Fitters reach the hydraulic hose bolts in a robot's turret through an opening in its sloping side wall. This lid closes the opening in use.

Measured from the opening's centre, on the wall's face:
- the opening is 100 mm wide and 212 mm high, with 12 mm corners;
- M5 threads in the wall lie at ±57 mm across, at −113, 0 and +113 mm up;
- the wall is flat for 122 mm below, 140 mm above and 100 mm forward; it ends 65 mm behind, and the lid may finish flush there.

The lid must keep out stones and splashes; the turret has drains, so it need not be watertight. It should stand a push of 200 N by hand and come off with one key. 12 a year.

A flat plate is enough, as the wall is flat and the turret drains. It is laser cut from 3.04 mm 5052-H32 and painted.

It measures 130 × 242 mm, which laps the opening by 15 mm all round. That puts 8 mm between each screw's centre and the edge, and brings the rear edge flush with the wall's. At the bottom it ends 121 mm from the centre, just inside the flat.

Six 5.5 mm holes match the threads. The middle pair halves the long span to 113 mm, so the edges lie down without a folded rim. Pushed in the middle with 200 N, the plate bows about a quarter of a millimetre. The 8 mm corner radii leave nothing sharp to catch a sleeve or a cable.

The part in CadQuery (millimetres):

```python
"""Side hatch."""

import cadquery as cq

T3 = 3.04
CLEAR = {3: 3.4, 4: 4.5, 5: 5.5, 6: 6.6, 8: 9, 10: 11, 12: 13.5}  # ISO 273 medium
SIDE_HATCH = (100, 212)
SIDE_HATCH_RIM = 15
SIDE_HATCH_SCREWS = [(a * (SIDE_HATCH[0] / 2 + 7), b * (SIDE_HATCH[1] / 2 + 7)) for a in (-1, 1) for b in (-1, 0, 1)]

result = (
    cq.Workplane("XY")
    .rect(SIDE_HATCH[0] + 2 * SIDE_HATCH_RIM, SIDE_HATCH[1] + 2 * SIDE_HATCH_RIM)
    .extrude(T3)
    .edges("|Z")
    .fillet(8)
    .faces(">Z")
    .workplane(origin=(0, 0, T3))
    .pushPoints(SIDE_HATCH_SCREWS)
    .hole(CLEAR[5])
)
```
